Body of a robot's base and shoulder joints; 4,000 a year. Datum: joint axis, z = 0 at the output face, z toward the lid.

- Gear: Ø142, seated at z 44, entering past z 11; twelve M5 screws on Ø132, 8 mm into the body.
- Seam ring: turns with the output and slides on the body's end face at z 11, from Ø146.2 to Ø150.
- Shaft seal: Ø32 x 4 from z 45. Bearing: Ø37 x 7 from z 49.5.
- Stator: Ø100 x 42 from z 59, bonded.
- Motor end shield: pilots in the stator's bore, seats at z 112; four M3 on Ø132.
- Next link: on a side face 86.7 from the axis, centred at z 89.3; spigot Ø119.9 x 5; ten M6 on Ø134, 10.4 mm deep; radial M3 locating screw 3 mm behind the face.
- Lid: Ø150 rim, sloping 17.5° through z 144.5, high over the side face; the lid's skirt reaches 2 mm down outside it.

Wires climb from the side opening past the motor to the lid. Emergency stops give 700 Nm. The motor's heat must reach the outside. IP54.

The side opening decides the process. Its bore is Ø120, but behind the ring of screw holes the wires have a room of Ø140, which no solid core could leave. I cast it in A356 in a permanent mould round two sand cores: one for the gear's pocket, one for the motor room and the side opening.

Walls are 4 mm, and 4.5 mm in the neck of the side opening. The wall round the gear ends free at z 11, so the neck carries the 700 Nm, as bending: about 700,000 / (π × 72.25² × 4.5) = 9.5 MPa, which A356 bears easily. Behind the gear a ring 13 mm thick takes the M5 holes, which are 10.6 mm deep, so they stay blind and tight.

The stator stands in its own can on that ring, with four ribs 7 mm thick. Two of them reach the outer wall; the two beside the side opening end free above the ring. Ring and ribs carry heat and torque outward, and leave the wires their way between. Can and ribs have 1° of draft for the core box. Seats, faces and threads are machined afterwards, and a notch in the can lets the motor leads out.

CAD program (CadQuery, mm):

```python
"""Large housing."""

import math
import cadquery as cq

LEAD = 0.5
STOCK = 1.5  # on cast faces that are machined
CORE_DRAFT = 1  # on motor can, ribs and bearing hub, which the core box's plug forms
PITCH = {2: 0.4, 2.5: 0.45, 3: 0.5, 4: 0.7, 5: 0.8, 6: 1, 8: 1.25}
WASHER = {3: (3.2, 7, 0.5), 4: (4.3, 9, 0.8), 6: (6.4, 12, 1.6), 8: (8.4, 16, 1.6)}  # ISO 7089: bore, across, thick
SEAL_LIP = 1
SHIELD_T = 4
RIB_T = 7
SHIELD_SCREW = 10
KEY_IN = 3
KEY_SPOT = 6.5
RIM_FREE = 3
LEADS_ANGLE = 14
LEADS_WIDE = 10


class LARGE:
    """The sizes of one joint module, and the levels that follow from them."""

    r, port_z, port_x, wall = 75, 89.3, 86.7, 4
    rim, rim_slope, top, lid_at = 144.5, 17.5, 168, 66
    bolt, bolts, bolt_at, bolt_length = 6, 10, 67, 16
    flange_t, seam, spigot_r = 4, 11, 60
    gear_r, race_z, race_h, brim_t, ring_h = 71, 17, 23.4, 3.6, 13
    gear_bolt, gear_bolts, gear_bolt_at, gear_bolt_length = 5, 12, 66, 35
    stator_r, stack_z, stack_h, turns_h = 50, 59, 42, 8
    deck, shield_bolts = 116, 4
    shaft_r, bearing_r, bearing_h, seal_h, seal_r = 12.5, 18.5, 7, 4, 16

    port_r = r - 0.5
    inner_r = r - wall
    gear_top = race_z + race_h + brim_t
    front_z = gear_top + SEAL_LIP + seal_h + 0.5
    can_top = deck - SHIELD_T
    can_r = stator_r + wall
    key_seat = port_r - 0.4


def hole_depth(d, engaged):
    """Full depth of a blind tapped hole for a screw that goes in so far."""
    return engaged + 3.2 * PITCH[d]


def port(s):
    """The port's face: z outward, x toward the alignment screw."""
    return cq.Location(cq.Plane(origin=(s.port_x, 0, s.port_z), xDir=(0, 0, 1), normal=(1, 0, 0)))


def below(s, z, slope):
    """All the room under a slanted plane."""
    lean = math.radians(slope)
    plane = cq.Plane(origin=(0, 0, z), xDir=(math.cos(lean), 0, math.sin(lean)), normal=(-math.sin(lean), 0, math.cos(lean)))
    return cq.Workplane(plane).rect(6 * s.r, 6 * s.r).extrude(-6 * s.r)


def profile(*corners):
    """A half section through corners (r, z). A third number breaks that corner: a chamfer, or a radius if negative."""
    spots = [cq.Vector(corner[0], 0, corner[1]) for corner in corners]
    points, rounds = [], []
    for k, (corner, spot) in enumerate(zip(corners, spots)):
        size = corner[2] if len(corner) == 3 else 0
        if size > 0:
            for other in (spots[k - 1], spots[(k + 1) % len(spots)]):
                points.append(spot + (other - spot).normalized() * size)
        else:
            points.append(spot)
        if size < 0:
            rounds.append((spot, -size))
    half = cq.Wire.makePolygon(points, close=True)
    for spot, radius in rounds:
        vertex = min(half.Vertices(), key=lambda v: (v.Center() - spot).Length)
        half = half.fillet2D(radius, [vertex])
    return cq.Workplane("XZ").newObject([half]).toPending()


def neck(s, points=32, sections=6):
    """The port's neck: round at its face, it flares into a saddle that ends just inside the barrel."""
    turns = [math.radians(360 * k / points - 90) for k in range(points)]

    def loop(spots):
        spots = [spot + cq.Vector(0, 0, s.port_z) for spot in spots]
        return cq.Wire.assembleEdges([cq.Edge.makeSpline(spots, periodic=True, parameters=list(range(points + 1)))])

    def spot(turn, u):
        rise, y = math.sin(turn), s.port_r * math.cos(turn)
        z, barrel = s.port_r * rise, math.sqrt(s.r**2 - y**2)
        run, sunk = s.port_x - barrel, 1 - 0.6 / s.r
        room = 3 if rise > 0 else s.port_z - s.port_r - s.seam - 0.4  # up to the lid, down to the seam
        flare = (0.55 * run - max(0.55 * (s.port_x - s.r) - room, 0) * rise**4) * rise / math.hypot(rise, 0.45)
        a, b = cq.Vector(s.port_x, y, z), cq.Vector(barrel + 0.5 * run, y, z)
        c, d = cq.Vector(barrel + 0.15 * run, y, z), cq.Vector(barrel * sunk, y * sunk, z + flare)
        return a * (1 - u) ** 3 + b * (3 * u * (1 - u) ** 2) + c * (3 * u**2 * (1 - u)) + d * u**3

    def skin(wires, ruled=False):
        return [face for face in cq.Solid.makeLoft(wires, ruled).Faces() if face.geomType() != "PLANE"]

    rings = [loop([spot(turn, k / (sections - 1)) for turn in turns]) for k in range(sections)]
    buried = loop([cq.Vector(-1, math.cos(turn), math.sin(turn)) * 10 for turn in turns])
    faces = [cq.Face.makeFromWires(rings[0]), *skin(rings), *skin([rings[-1], buried], ruled=True), cq.Face.makeFromWires(buried)]
    return cq.Workplane(obj=cq.Solid.makeSolid(cq.Shell.makeShell(faces)))


def tee(s, start):
    """A housing's outer body, from start to its slanted rim. The neck stays clear of the lid's skirt."""
    barrel = cq.Workplane("XY", origin=(0, 0, start)).circle(s.r).extrude(s.top + s.r).rotate((0, 0, 0), (0, 0, 1), 180)
    return (
        neck(s)
        .intersect(below(s, s.rim - RIM_FREE, s.rim_slope))
        .union(barrel)
        .intersect(below(s, s.rim, s.rim_slope))
    )


def port_depth(s):
    return hole_depth(s.bolt, s.bolt_length - s.flange_t - WASHER[s.bolt][2])


def gear_hole_depth(s):
    return hole_depth(s.gear_bolt, s.gear_bolt_length - s.race_h - s.brim_t)


def port_room(s, floor):
    """The cored way through the port: wide behind the ring that takes the screws, and clear of the barrel below floor."""
    ring, wide, narrow = port_depth(s) + 3, s.port_r - s.wall - 0.5, s.spigot_r - STOCK
    way = profile((0, STOCK), (narrow, STOCK), (narrow, -ring), (wide, -ring - (wide - narrow)), (wide, -s.port_x), (0, -s.port_x)).revolve()
    barrel = cq.Workplane("XY").circle(s.r).extrude(floor).rotate((0, 0, 0), (0, 0, 1), 180)
    return cq.Workplane(obj=way.val().moved(port(s))).cut(barrel)


def housing_room(s):
    """The cored inside above the bulkhead: the motor can stands in it on ribs, and all taper toward the lid."""
    floor, deck, hub_r, hub_top = s.gear_top + s.ring_h, s.can_top + STOCK, s.bearing_r + 3, s.front_z + s.bearing_h + STOCK
    well, can, lean = s.gear_top + s.wall + 1, s.stator_r - STOCK, math.tan(math.radians(CORE_DRAFT))
    spread = (deck - floor) * lean
    room = profile(
        (0, hub_top), (hub_r, hub_top), (hub_r + (hub_top - well) * lean, well, -1.5), (can - (deck - well) * lean, well, -1.5), (can, deck),
        (s.inner_r, deck), (s.inner_r, s.top + s.r / 2), (0, s.top + s.r / 2),
    ).revolve()
    gallery = profile(
        (s.can_r + spread - 0.2, floor, -2.5), (s.inner_r, floor, -3), (s.inner_r, s.top), (s.can_r - 0.2, s.top), (s.can_r - 0.2, deck),
    ).revolve()

    rib = cq.Sketch().rect(s.r - s.stator_r - 1, RIB_T + 2 * spread).vertices().fillet(2)
    places = [
        cq.Location((0, 0, 0), (0, 0, 1), (k + 0.5) * 360 / s.shield_bolts) * cq.Location(((s.stator_r + s.r) / 2, 0, 0))
        for k in range(s.shield_bolts)
    ]
    # the corners between can and ribs are the only ones in this square
    inner_corners = cq.selectors.BoxSelector((-s.stator_r, -s.stator_r, -1), (s.stator_r, s.stator_r, 1))
    ribbed = (
        cq.Sketch()
        .circle(s.can_r + spread)
        .push(places)
        .face(rib)
        .reset()
        .clean()
        .vertices(inner_corners)
        .fillet(3)
    )
    motor_can = cq.Workplane("XY", origin=(0, 0, floor)).placeSketch(ribbed).extrude(deck - floor, taper=CORE_DRAFT)
    leads = (
        cq.Workplane("XY")
        .box(s.wall + 6, LEADS_WIDE, s.turns_h + 10, centered=(True, True, False))
        .translate((s.stator_r + 1, 0, s.stack_z + s.stack_h - 1))
        .rotate((0, 0, 0), (0, 0, 1), LEADS_ANGLE)
    )
    return gallery.union(port_room(s, floor + 3.5)).cut(motor_can).union(room).union(leads)


def seat_profile(s):
    """The pilot bore that takes a spigot, below a face at z = 0."""
    deep = spigot_depth(s) + 1.5
    return profile((0, 1), (s.spigot_r + LEAD, 1), (s.spigot_r + LEAD, 0), (s.spigot_r, -LEAD), (s.spigot_r, -deep), (0, -deep))


def spigot_depth(s):
    return max(s.flange_t + 1, 4)


def port_cuts(s):
    """Pilot bore, ring of tapped holes and alignment screw of a port."""
    holes = cq.Workplane("XY").polarArray(s.bolt_at, 180 / s.bolts, 360, s.bolts).circle(s.bolt / 2).extrude(port_depth(s), both=True)
    screw = cq.Workplane("YZ", origin=(s.key_seat, 0, -KEY_IN)).circle(1.5).extrude(-(s.port_r - s.spigot_r + 2))
    spot_face = cq.Workplane("YZ", origin=(s.key_seat, 0, -KEY_IN)).circle(KEY_SPOT / 2).extrude(6)
    cuts = seat_profile(s).revolve().union(holes).union(screw).union(spot_face)
    return cq.Workplane(obj=cuts.val().moved(port(s)))


s = LARGE

ledge, bore = s.inner_r - 0.5, s.stator_r
housing = tee(s, s.seam).cut(housing_room(s))

# gear pocket, shaft way, seal bore, bearing seat, stator bore and the shield's deck
housing = housing.cut(
    profile(
        (0, 0), (s.gear_r + LEAD, 0), (s.gear_r + LEAD, s.seam), (s.gear_r, s.seam + LEAD), (s.gear_r, s.gear_top),
        (s.shaft_r + 1, s.gear_top), (s.shaft_r + 1, s.gear_top + SEAL_LIP), (s.seal_r, s.gear_top + SEAL_LIP), (s.seal_r, s.front_z),
        (s.bearing_r, s.front_z), (s.bearing_r, s.front_z + s.bearing_h, LEAD), (s.bearing_r + 4, s.front_z + s.bearing_h),
        (s.bearing_r + 4, s.stack_z), (bore, s.stack_z), (bore, s.can_top, LEAD), (ledge, s.can_top), (ledge, s.deck), (0, s.deck),
    ).revolve()
)
housing = housing.cut(
    cq.Workplane("XY", origin=(0, 0, s.gear_top))
    .polarArray(s.gear_bolt_at, 180 / s.gear_bolts, 360, s.gear_bolts)
    .circle(s.gear_bolt / 2)
    .extrude(gear_hole_depth(s))
)
housing = housing.cut(
    cq.Workplane("XY", origin=(0, 0, s.can_top))
    .polarArray(s.lid_at, 180 / s.shield_bolts, 360, s.shield_bolts)
    .circle(1.5)
    .extrude(-hole_depth(3, SHIELD_SCREW - SHIELD_T))
)
housing = housing.cut(port_cuts(s))

result = housing
```
